An insulating wall between the two rings of end turns on a motor's core. Heights are from the core's end face, radii from the shaft's axis.
- Inner ring of coils: outside at radius 31.9. Outer ring: inside at radius 32.5. Both reach 13.5 high.
- Below: a flat insulating film whose top is 2.25 high.
- Above: bare or lined housing from 16 high.
- The outer ring has a gap 7° wide between two of its coil groups; the inner ring is closed there.
- The wall goes in after the outer ring is wound and before the inner one.
- 200 V between phases, class F (155 °C), varnished afterwards.
- Two to a motor, 24,000 a year.

Only 0.6 mm separates the two rings, so this is film again: polyester 0.25 thick, faced with aramid paper for class F. I cut it as a straight strip about 201 long on a steel-rule die and curl it hot. A strip wastes far less film than a ring, and an open band can be closed a little to slip it inside the outer coils.

It stands on the film below, at 2.25, and rises to 14.5. That is 1 mm above the copper, so wires at the top edge can't touch over it, and 1.5 mm short of the housing.

The ends don't overlap, because two layers would use up most of the 0.6 mm. They leave a seam of 2 degrees, about 1 mm. The seam belongs in the outer ring's 7 degree gap, where there is no second phase to insulate from.

The model, in CadQuery:

```python
"""Phase separator. A band of film that stands on the phase paper, between the two tiers; z = 0 on the core's face."""

import cadquery as cq

LINER, CUFF = 0.25, 2
END_TURN = 13.5
INNER_TIER, OUTER_TIER = (24.4, 31.9), (32.5, 40)
SEPARATOR_R, SEPARATOR_TOP, SEPARATOR_SEAM = (INNER_TIER[1] + OUTER_TIER[0]) / 2, END_TURN + 1, 2  # the seam in degrees; it lies where one tier has its gap

separator = (
    cq.Workplane("XZ")
    .moveTo(SEPARATOR_R, CUFF + LINER)
    .rect(LINER, SEPARATOR_TOP - CUFF - LINER, centered=(True, False))
    .revolve(360 - SEPARATOR_SEAM, (0, 0, 0), (0, 1, 0))
    .rotate((0, 0, 0), (0, 0, 1), SEPARATOR_SEAM / 2)
)

result = separator
```
